A user cranks a small handwheel by this handle, with two or three fingers, at up to 100 turns a minute. It screws into an M5 hole that goes through the wheel's 14.5 mm thick rim, 23.5 mm from the wheel's axis. The rim is 57 mm across and passes 1.5 mm above a machine table, so nothing may stand out beyond its circle. Normal cranking takes less than 50 N; allow for that force at the very end of the handle. Hands are oily and coolant splashes. The yearly need is 1,000.

Between the hole's centre and the rim's edge there are 5 mm, so the grip could be 10 mm thick at most. It is 7 mm, which stays 1.5 mm inside the rim's circle, and 25 mm long, enough for two fingers. But at the bottom of its turn it passes only 3 mm above the machine table, which leaves no room for a finger beneath it. No grip on this wheel can mend that: the unit must be clamped so that the handle turns beyond the table's edge, or be raised. The base allows the first: with its handwheel end flush with the end of the machine table, the whole grip turns at least 19 mm beyond. But the work's centre is then only 46 mm from that end, where few milling spindles reach. Anywhere else the unit must stand on a plate 25 mm thick and no larger than the base, bolted through to the T-slots, which leaves 28 mm beneath the grip. The writer of the unit's instructions is asked to show both ways, with a warning that fingers strike the table otherwise.

Handle and stud are one piece, turned from bar. The M5 stud is 9 mm long and screws in until the grip's flat end seats on the wheel, with thread-locking compound so that cranking does not unscrew it.

The weak place is the relief behind the thread, 3.9 mm across. If the seat gives no help, the stud is held only where the thread begins, 1.6 mm below the seat. With 50 N at the end, the bending stress there is then 50 × 26.6 / 5.73 mm³ = 232 MPa. Steel 42CrMo4 leaves a margin for knocks. It is blackened, and the outer end is chamfered 0.5 mm for the fingers.

The part in FreeCAD (millimetres):

```python
"""Long handle."""

import FreeCAD as App
import Part
from FreeCAD import Vector

EDGE = 0.5  # broken edges
PITCH = {3: 0.5, 4: 0.7, 5: 0.8, 6: 1, 8: 1.25}
HANDLE_M = 5
HANDLE_THREAD = 9
LONG_HANDLE = (7, 25)


def turned(profile):
    """Makes a body of revolution from its (radius, z) outline."""
    points = [Vector(r, 0, z) for r, z in profile]
    section = Part.Face(Part.makePolygon(points + points[:1]))
    return section.revolve(Vector(0, 0, 0), Vector(0, 0, 1), 360)


def rod(d, z0, z1, edge0=EDGE, edge1=EDGE):
    """The outline of one chamfered diameter, from z0 to z1."""
    points = [(d / 2 - edge0, z0), (d / 2, z0 + edge0), (d / 2, z1 - edge1), (d / 2 - edge1, z1)]
    return list(dict.fromkeys(points))


def stud(m, length):
    """The outline of a thread with its relief, from the tip at -length up to a shoulder at 0."""
    p = PITCH[m]
    return [(0, -length), *rod(m, -length, -2 * p, 0.7 * p, 0), *rod(m - 1.4 * p, -2 * p, 0, 0, 0)]


def handle_profile(d, length):
    return [*stud(HANDLE_M, HANDLE_THREAD), *rod(d, 0, length, 0), (0, length)]


def make_handle(d, length):
    return turned(handle_profile(d, length))


result = make_handle(*LONG_HANDLE)
Part.show(result)
```
